Needed: a housing for the spur gears that drive a rail vehicle's axle. It also carries the gearmotor. The axle's centre is the datum.

- Closes against a flat, vertical bearing plate that reaches 60 mm past the axle on one side, 190 mm on the motor's side and 85.5 mm above.
- Axle gear: 104 mm over its tips, lying 4 to 24 mm off the plate.
- Pinion: 54 mm over its tips, in the same plane. Its axis is 68.0 mm to the side and 31.7 mm up, and this 75 mm centre distance must survive removal and refitting.
- Gearmotor: pilot 60 mm, four M6 screws on an 82 mm square, shaft 36 mm long, 7.7 kg. It must come out with its pinion on.
- Peak motor-side torque 43 N m.
- The axle leaves through the case at 28 mm diameter. Gears run in grease, which must stay in and be renewable.
- 60 a year.

At 60 a year a casting pattern isn't worth its cost, so the case is milled from 38.1 mm flat bar in 6061-T6. The outline is a plain 182 × 146 mm rectangle.

A pocket 25 mm deep opens toward the plate, 1 mm deeper than the gear needs. It follows the gears with radii of 55 and 33 mm, 3 and 6 mm clear of their tips. The 13.1 mm floor takes the motor's pilot bore, the motor's M6 threads and a seat for a 28 × 40 × 7 seal. The motor's screws reach 10 mm into the floor. With three pitches more for the tap's run-out, a blind hole would leave only 0.1 mm under it, so the tap drill goes 15 mm deep and the hole nearest the axle opens into the pocket. Its screw is put in with removable thread sealant, which keeps the grease in; whenever the motor has been out, thread and hole are wiped clean and sealed afresh. The pilot bore goes right through: at 60 mm it lets the 54 mm pinion pass.

Two 6 mm dowels, set far apart, fix the gears' centres, and four M6 screws only clamp. Pilot, seal seat and dowel holes are finished in one set-up, so their positions don't depend on re-clamping. Beside the axle the wall is down to 5 mm; the screws sit where the metal is solid. A threaded hole into the pocket takes a grease nipple.

CAD program (FreeCAD, mm):

```python
"""Gear case. The axle's centre is at x = 0, y = 102.5: heights (y) are measured from the vehicle's deck.
The motor lies toward -X. Its face is z = 0, and the bearing plate's is z = 38.1."""

import math
import FreeCAD as App
import Part
from FreeCAD import Vector

Z = Vector(0, 0, 1)
NZ = Vector(0, 0, -1)
BOTH = (1, -1)
PITCH = {3: 0.5, 4: 0.7, 5: 0.8, 6: 1, 8: 1.25, 10: 1.5}
CASE_DOWEL = (6, 16)
DOWEL_PRESS = 0.02
RAIL_H = 65
DECK = 45
WHEEL_D = 165
AXLE_H = RAIL_H + WHEEL_D / 2 - DECK
AXLE_IN = 60
TRAVEL_M = 2
PINION_N = 25
GEAR_N = 50
MESH_ANGLE = 25
MESH = TRAVEL_M * (PINION_N + GEAR_N) / 2
MOTOR_U, MOTOR_H = MESH * math.cos(math.radians(MESH_ANGLE)), AXLE_H + MESH * math.sin(math.radians(MESH_ANGLE))
CASE, CASE_T, CASE_DEEP, CASE_ROOM = (-AXLE_IN, 122, 42, 188), 38.1, 25, (55, 33)
CASE_BOLTS = [(-49, 177), (-49, 53), (111, 53), (112, 134)]
CASE_DOWELS, CASE_DOWEL_DEEP, CASE_NIPPLE = [(-30, 177), (92, 53)], 9, (-25, 135)
SEAL = (28, 40, 7)
TRAVEL_MOTOR = dict(flange=100, plate=10, bolt=41, size=6, pilot=60, shaft=(22, 36), head=50, motor=135)


def drill(shape, points, way, d, depth):
    """Holes that open toward `way` at the points."""
    for p in points:
        shape = shape.cut(Part.makeCylinder(d / 2, depth, Vector(*p), -way))
    return shape


def tap(shape, points, way, size, depth):
    """Threads, with the tap drill's hole three pitches deeper."""
    shape = drill(shape, points, way, size, depth)
    return drill(shape, points, way, round(size - PITCH[size] + 0.01, 1), depth + 3 * PITCH[size])


def seat(shape, point, way, d, depth):
    """The seal's seat, with its lead-in."""
    shape = drill(shape, [point], way, d, depth)
    return shape.cut(Part.makeCone(d / 2 + 0.5, d / 2, 0.5, Vector(*point), -way))


def corners(x, y):
    return [(i * x, j * y) for i in BOTH for j in BOTH]


def hull(a, ra, b, rb):
    """The outline of a belt round two circles."""
    way = (b - a).normalize()
    lean = math.degrees(math.acos((ra - rb) / (b - a).Length))
    p, q = (App.Rotation(Z, s * lean).multVec(way) for s in BOTH)
    return Part.Face(Part.Wire([
        Part.Arc(a + p * ra, a - way * ra, a + q * ra).toShape(),
        Part.LineSegment(a + q * ra, b + q * rb).toShape(),
        Part.Arc(b + q * rb, b + way * rb, b + p * rb).toShape(),
        Part.LineSegment(b + p * rb, a + p * ra).toShape(),
    ]))


def make_gear_case():
    motor = (-MOTOR_U, MOTOR_H)
    floor = CASE_T - CASE_DEEP
    case = Part.makeBox(CASE[1] - CASE[0], CASE[3] - CASE[2], CASE_T, Vector(-CASE[1], CASE[2], 0))
    case = case.makeFillet(5, [e for e in case.Edges if e.BoundBox.ZLength > CASE_T / 2])
    room = hull(Vector(0, AXLE_H, floor), CASE_ROOM[0], Vector(*motor, floor), CASE_ROOM[1])
    case = case.cut(room.extrude(Z * CASE_DEEP))
    case = drill(case, [(0, AXLE_H, CASE_T)], Z, SEAL[1] - 6, CASE_T)
    case = seat(case, (0, AXLE_H, floor), Z, SEAL[1], SEAL[2] + 0.5)
    case = drill(case, [(-CASE_NIPPLE[0], CASE_NIPPLE[1], 0)], NZ, 6, floor)
    case = drill(case, [(-u, h, CASE_T) for u, h in CASE_DOWELS], Z, CASE_DOWEL[0] - DOWEL_PRESS, CASE_DOWEL_DEEP + 3)
    case = drill(case, [(*motor, CASE_T)], Z, TRAVEL_MOTOR["pilot"] + 0.04, CASE_T)
    case = tap(case, [(-u, h, CASE_T) for u, h in CASE_BOLTS], Z, 6, 13)
    case = tap(case, [(motor[0] + x, motor[1] + y, 0) for x, y in corners(TRAVEL_MOTOR["bolt"], TRAVEL_MOTOR["bolt"])], NZ, 6, 12)  # the one nearest the axle opens into the pocket: its screw gets thread sealant
    return case.removeSplitter()


result = make_gear_case()
Part.show(result)
```
